The shaft of a 400 W servo motor carries rotor, bearings and encoder. z = 0 is the motor's mounting face, positive rearward. 60,000 a year.

- Output: 14 h6, z −30 to −5; key 5 × 5 × 20, 2 mm from the tip and 2 mm proud; M5 thread 12 deep, in a 60° centre 8.2 wide.
- Seal collar, bore 14.98, z −4.5 to 0, pressed on from the front.
- Front bearing, bore 15, z 0 to 11, stopped at its rear; inner ring 21.4 outside.
- Two rotor cores, bore 16, z 17.5 to 65.5, pressed on from behind against a stop.
- Rear bearing, bore 12, z 66.5 to 74.5, stopped at its front.
- Encoder hub, bore 6, round a tail that ends at z = 82; an M3 screw reaching 4.6 mm in clamps it on a 0.5 mm shim against the tail's end.
- Loads: 4.8 N m peak; 250 N sideways at z −17.5; 68 N axial. Bearing centres z 5.5 and 70.5.

Cores, rear bearing and hub go on from behind, so the diameters step down rearward from a single 20 mm shoulder: 16, 12, then 6 mm. Forward of it come 15 and 14 mm. Cold forming C45 wire gives these steps with little waste. Turning, keyseating and grinding between centres then make the seats true to one axis. That takes a 60° centre at both ends; with a plain mouth on the tail's M3 hole, only the front end would have one. The tail's centre is 4 mm wide. This leaves a ring of end face 0.6 mm wide for the hub's shim, and 3.3 mm of the screw in full thread.

The 20 mm shoulder stops both the front bearing and the cores, and stays inside the bearing's 21.4 mm inner ring. The core seat is ground to 16.03 mm for a 0.03 mm press, the bearing seats 0.01 mm over their bores. The tail is 5.99 mm, so the hub slides on. Each bearing, core and hub seat ends in an undercut 1 mm wide and 0.2 mm deep, which frees the wheel and lets parts reach their shoulders.

Bending at the front bearing is 250 × 23 N mm on 15 mm, 17 MPa. The keyseat is 3 mm deep and 4.98 mm wide, for a tight key. Its floor comes within about 0.9 mm of the centre hole.

CAD program (CadQuery, mm):

```python
"""Shaft."""

from math import radians, tan
import cadquery as cq

LEAD_IN = 0.4
FRONT_BEARING, REAR_BEARING = (15, 35, 11, 21.4), (12, 28, 8, 17.1)  # bore, outside, width, inner ring
REAR_BEARING_AT = 66.5
END_D, END_L, END_USE, END_M, END_TAP, END_DRILL, CENTRE_D = 14, 30, 25, 5, 12, 16, 8.2
KEY_W, KEY_L, KEY_BACK, KEY_DEPTH, KEY_GRIP = 5, 20, 2, 3, 0.02  # DIN 6885 A in a P9 seat, facing down
SHOULDER_D, SEAT_D, SEAT_GRIP, BEARING_GRIP = 20, 16, 0.03, 0.01
TAIL_D, TAIL_AT, TAIL_END, HUB_M, TAIL_TAP, TAIL_DRILL = 6, 75, 82, 3, 6, 7.5
TAIL_CENTRE_D = 4  # for grinding between centres; leaves a ring of end face for the hub's shim
UNDERCUT_W, UNDERCUT = 1, 0.2
ROTOR_AT = 17.5


def turned(points):
    """A solid of (radius, z) points, revolved about z."""
    return cq.Workplane("XZ").polyline(points).close().revolve(360, (0, 0, 0), (0, 1, 0))


def drilled(d, pitch, tap, drill, tip=140):
    """A tapped blind hole that runs toward -z."""
    core = (d - pitch) / 2
    return turned([(0, 0), (d / 2, 0), (d / 2, -tap), (core, -tap), (core, -drill), (0, -drill - core / tan(radians(tip / 2)))])


def journal(d, free, shoulder):
    """Contour of a ground seat from its free end, with a lead-in, to the undercut at its shoulder."""
    way, r = (1 if shoulder > free else -1), d / 2
    return [(r - LEAD_IN, free), (r, free + way * LEAD_IN), (r, shoulder - way * UNDERCUT_W), (r - UNDERCUT, shoulder - way * UNDERCUT_W), (r - UNDERCUT, shoulder)]


SHAFT_FRONT = [(END_D / 2 - LEAD_IN, -END_L), (END_D / 2, LEAD_IN - END_L), (END_D / 2, END_USE - END_L - 0.1), (END_D / 2 + 0.1, END_USE - END_L),
               *journal(FRONT_BEARING[0] + BEARING_GRIP, END_USE - END_L, FRONT_BEARING[2])[1:], (SHOULDER_D / 2, FRONT_BEARING[2])]
SHAFT_REAR = [*journal(TAIL_D - 0.01, TAIL_END, TAIL_AT), *journal(REAR_BEARING[0] + BEARING_GRIP, TAIL_AT, REAR_BEARING_AT),
              *journal(SEAT_D + SEAT_GRIP, REAR_BEARING_AT, ROTOR_AT), (SHOULDER_D / 2, ROTOR_AT)]
KEY_PLANE = cq.Plane(origin=(0, KEY_DEPTH - END_D / 2, KEY_BACK + KEY_L / 2 - END_L), xDir=(0, 0, 1), normal=(0, -1, 0))


def make_shaft():
    """z = 0 is the motor's mounting face; z runs rearward, and y is up."""
    end_hole = drilled(END_M, 0.8, END_TAP, END_DRILL).rotate((0, 0, 0), (1, 0, 0), 180).translate((0, 0, -END_L))
    end_centre = turned([(0, -END_L), (CENTRE_D / 2, -END_L), (0, CENTRE_D / 2 / tan(radians(30)) - END_L)])
    tail_hole = drilled(HUB_M, 0.5, TAIL_TAP, TAIL_DRILL).translate((0, 0, TAIL_END))
    tail_centre = turned([(0, TAIL_END), (TAIL_CENTRE_D / 2, TAIL_END), (0, TAIL_END - TAIL_CENTRE_D / 2 / tan(radians(30)))])
    keyway = cq.Workplane(KEY_PLANE).slot2D(KEY_L, KEY_W - KEY_GRIP).extrude(KEY_W)
    return (
        turned([(0, -END_L), *SHAFT_FRONT, *SHAFT_REAR[::-1], (0, TAIL_END)])
        .cut(end_hole)
        .cut(end_centre)
        .cut(tail_hole)
        .cut(tail_centre)
        .cut(keyway)
    )


result = make_shaft()
```
